We need the driving shaft inside a drilling quill. Heights are from the quill's nose, upward. Two 20 x 42 x 12 ball bearings sit at 0 to 24 and a third at 200 to 212, above which an M20 x 1 lock nut 6 mm high sets the play. All three go on from the top. Below the nose, a gear with a 12 mm keyed bore, 14 mm wide, has its lower face at -55 and is held by a circlip. There is room down to -60. At the top, a fixed sleeve with a 13.06 mm square hole, 35 mm long, drives the shaft. The hole starts at 328 in the ready position, and the quill moves 46 up and 54 down from there. Nothing may reach above 414. Torque is 5 N m, 12 at peak, at 2,850 rpm. Four a year.

Length and sliding drive settle this shaft. With the quill fully down, the sleeve's hole starts at 382. The shaft ends at 410, leaving 26 mm engaged below its end chamfer, and 4 mm to the limit above. With the quill fully up the hole starts at 282, so the 13 mm square begins at 278.

It is turned from 42CrMo4, with the square and keyseat milled. A 26 mm collar below the nose is the stop for the lower bearings. Their seat is 20.01 mm, a press fit. The shaft above is relieved to 19.5, so they need pressing only over the last stretch. The upper seat is 19.99, so that bearing slides and the lock nut can set the play.

The weakest loaded section is the 12 mm gear seat with its 2.5 mm deep keyseat. Taken as 9.5 mm round, 12 N m gives about 71 MPa in shear.

CAD program (CadQuery, mm):

```python
"""Drill spindle. The nose bearings are pressed on; the upper one slides, so that the lock nut sets the play. Between them the shaft is relieved."""

import cadquery as cq

TIGHT = 0.01
PITCH = {3: 0.5, 4: 0.7, 5: 0.8, 6: 1, 8: 1.25, 10: 1.5, 12: 1.75, 16: 2}  # ISO 261


def tapped(face, size, depth):
    """Blind threads; the core hole goes three pitches deeper."""
    return face.cboreHole(size - PITCH[size], size, depth, depth + 3 * PITCH[size])


def turned(*profile):
    """A profile of (diameter, z) points, revolved about Z."""
    points = [(d / 2, z) for d, z in profile]
    return cq.Workplane("XZ").polyline(points).close().revolve(360, (0, 0), (0, 1))


def keyseat(diameter, z, width, length, depth):
    """DIN 6885 seat for a form A key, on the +X side of a shaft."""
    return (
        cq.Workplane("YZ")
        .workplane(offset=diameter / 2 - depth)
        .center(0, z)
        .slot2D(length, width, 90)
        .extrude(depth + 1)
    )


HEAD_Z = 1115
HEAD_H = 85
GEAR_W = 14
GEAR_Z = 42
QUILL_Z = HEAD_Z + HEAD_H + 12
MID_BEARING = 200
SQUARE = 13
DRILL_SQUARE_FROM = 278
DRILL_SPINDLE_L = 410
SPINDLE_THREAD_Z = MID_BEARING + 10
LOCK_THREAD_L = 14
thread = LOCK_THREAD_L
square_from = DRILL_SQUARE_FROM
top = DRILL_SPINDLE_L

gear, thread_end, seat, sliding, relief = HEAD_Z + GEAR_Z - QUILL_Z, SPINDLE_THREAD_Z + thread, 20 + TIGHT, 20 - TIGHT, 19.5
spindle = turned(
    (0, gear - 3), (11, gear - 3), (12, gear - 2.5), (12, gear - 1.1), (11.5, gear - 1.1), (11.5, gear), (12, gear), (12, gear + GEAR_W), (26, gear + GEAR_W), (26, 0),
    (seat, 0), (seat, 25), (relief, 27), (relief, MID_BEARING - 3), (sliding, MID_BEARING - 1), (sliding, SPINDLE_THREAD_Z - 1),
    (20, SPINDLE_THREAD_Z), (20, thread_end - 0.75), (18.5, thread_end), (17, thread_end), (17, top - 2), (12.6, top), (0, top),
)
spindle = spindle.cut(keyseat(12, gear + GEAR_W / 2, 4, 12, 2.5))
around_square = (
    cq.Workplane("XY")
    .workplane(offset=square_from)
    .rect(2 * SQUARE, 2 * SQUARE)
    .rect(SQUARE, SQUARE)
    .extrude(top - square_from + 1)
)
spindle = spindle.cut(around_square)
spindle = tapped(spindle.faces(">Z").workplane(origin=(0, 0, top)), 8, 13)  # threaded centre

result = spindle
```
